The evaporating flask of a rotary evaporator hangs on a ground taper joint. This clip keeps it from sliding off. It hinges on a nut behind the joint, swings over the flask's lip by hand and hooks behind it; screwing the nut back then draws it tight.

Datum: the middle of the hinge axis, with z toward the flask.

- Hinge: 1.96 mm holes through two lugs of the nut, which lie from 4 to 8 mm on either side of the middle.
- The tube's axis passes 25 mm from the hinge. The nut round it is 45 mm across.
- Flask lip: a bead of 2 mm radius, centred 17.3 mm from the tube's axis, at z = 19. The neck behind it is 33.6 mm across.
- Load: a 2.5 kg flask at up to 45°, or 24.5 x sin 45° = 17 N along the tube.
- The clip turns with the flask at 300 rpm and must stay where it is put.
- No tools; solvent and bath steam.
- 3,000 a year.

A loop of 2 mm wire with four bends is enough, and it needs no hinge pin: its own ends turn in the nut's lugs. The holes are 0.04 mm tight, so friction keeps the clip where it is swung.

The reach follows from the lip. On the far side, the centre of its bead lies √(42.3² + 19²) = 46.4 mm from the hinge. With 2 mm for the bead and 1 mm for the wire, the cross bar sits at 49.4 mm: it just passes the lip, then drops behind it. The loop is 46 mm wide inside, which clears the nut by 0.5 mm on each side.

Shut, the clip lies at about 30° to the lip's plane, so the flask pulls it with 17 / sin 30° = 34 N. That bends the cross bar with at most 34 x 48 / 4 = 408 N mm, or 520 MPa. Fitting asks more. Each end springs out 6 mm to pass its lug: 190,000 x 6 x 1 / (49.4 x 40.5) = 570 MPa. Soft stainless wire would stay bent, so I use 301 spring wire, which also stands the solvents.

CAD program (CadQuery, mm):

```python
"""Flask clip."""

import cadquery as cq

CLIP_WIRE = 2
CLIP_W = 48
CLIP_L = 49.4

CLIP_END, CLIP_BEND = 2, 4

path = (
    cq.Workplane("XY")
    .moveTo(CLIP_END, 0)
    .lineTo(CLIP_W / 2 - CLIP_BEND, 0)
    .tangentArcPoint((CLIP_BEND, -CLIP_BEND))
    .lineTo(CLIP_W / 2, -CLIP_L + CLIP_BEND)
    .tangentArcPoint((-CLIP_BEND, -CLIP_BEND))
    .lineTo(-CLIP_W / 2 + CLIP_BEND, -CLIP_L)
    .tangentArcPoint((-CLIP_BEND, CLIP_BEND))
    .lineTo(-CLIP_W / 2, -CLIP_BEND)
    .tangentArcPoint((CLIP_BEND, CLIP_BEND))
    .lineTo(-CLIP_END, 0)
    .wire()
)

clip = cq.Workplane("YZ", origin=(CLIP_END, 0, 0)).circle(CLIP_WIRE / 2).sweep(path)

result = clip
```
